A 4 m brush roller of about 100 kg hangs below a box-section spine, held at each end by one of these; one design must serve both ends, 120 a year. From the roller's axis, the spine's underside is 373 mm up and the spine is 120 mm wide and 50 high. The bearing unit has a 90 mm spigot, 8 mm deep, and four M12 screws on a 110 mm circle. At one end a motor bracket is fixed by four M10 screws, 108 mm out and 35 mm up and down, with two 6 mm dowels 108 mm out at axis height. At the other end a sensor takes M5 screws 200 mm up, 27 mm either side. Two ribs, 96 mm apart, stiffen the outer face. The roller's 40 mm shaft ends must go in from below, bearings off. When the head stands steep, the roller pushes endways with up to 1 kN.

Getting a 4 m roller in and out shapes this plate. Its ends can't be threaded through closed holes, so a slot 50 mm wide leads from the lower edge into the bearing's bore. The 40 mm shaft rises through it, and the bearing unit then slides on from outside; its spigot centres in what remains of the 90 mm bore.

I use 12 mm S355, laser-cut, then bored, drilled and reamed. The thickness gives the M12 screws one diameter of thread. The dowel holes are reamed to 5.98 mm, so the dowels stay put and line the motor up with the bearing.

The neck is 144 mm wide, enough for both ribs. Even without them, 1 kN × 373 mm would give only about 108 MPa. At the top, two lugs, 11 mm wide, reach 36 mm up the spine's flanks, so the welds there work in shear. The notch between them is 122 mm wide, since a rolled tube may be about 1 mm over its nominal 120 mm and wouldn't go into a notch of just that width. At the nominal width the welds bridge a gap of 1 mm on each side. Each plate has the threads for bracket and sensor, and so fits either end.

The part in build123d (millimetres):

```python
"""End plate."""

import math
from build123d import *

SIDES = (-1, 1)
HEAD_GAUGE = (0, 200)
GAUGE_SCREW = 27
SPINE_W = 120
SPINE_H = 50
SPINE_Y = 398
SPINE_PLAY = 1  # on each side: a rolled tube may be 1 mm over its nominal width
END_T = 12
HAT_DOWEL = 108
END_SEAT = 5.98
UNIT_PCD = 110
UNIT_PILOT = 90
HAT_BOLT = (35, 108)


def polar(r, angle):
    return r * math.cos(math.radians(angle)), r * math.sin(math.radians(angle))


def bolt_circle(d, count, start=0.0):
    return [polar(d / 2, start + 360 * k / count) for k in range(count)]


HAT_DOWELS = bolt_circle(2 * HAT_DOWEL, 2)
UNIT_BOLTS = bolt_circle(UNIT_PCD, 4, 45)
HAT_BOLTS = [(a * HAT_BOLT[1], b * HAT_BOLT[0]) for a in SIDES for b in SIDES]


def outline(*corners, mode=Mode.ADD):
    """A polygon in the sketch; a corner (x, y, r) is rounded."""
    face = Face(Wire.make_polygon([c[:2] for c in corners]))
    for x, y, r in (c for c in corners if len(c) == 3):
        face = face.fillet_2d(r, [face.vertices().sort_by_distance((x, y, 0))[0]])
    add(face if face.normal_at().Z > 0 else -face, mode=mode)


def holes(d, *places):
    with Locations(*places):
        Circle(d / 2, mode=Mode.SUBTRACT)


def gauge_holes(place):
    holes(5, *[(place[0] + s * GAUGE_SCREW, place[1]) for s in SIDES])


pilot = UNIT_PILOT

under, half, wing = SPINE_Y - SPINE_H / 2, SPINE_W / 2, HAT_BOLT[1] + 20
with BuildPart() as plate:
    with BuildSketch():
        right = [(25, 0), (25, -66, 6), (wing, -66, 15), (wing, 60, 15), (half + 12, 120, 40), (half + 12, under + 36, 4), (half + SPINE_PLAY, under + 36), (half + SPINE_PLAY, under)]
        outline(*right, *[(-x, *rest) for x, *rest in right[::-1]])
        holes(pilot, (0, 0))  # the stub comes in from below
        holes(12, *UNIT_BOLTS)
        holes(10, *HAT_BOLTS)
        holes(END_SEAT, *HAT_DOWELS)
        gauge_holes(HEAD_GAUGE)
    extrude(amount=END_T)

result = plate.part
```
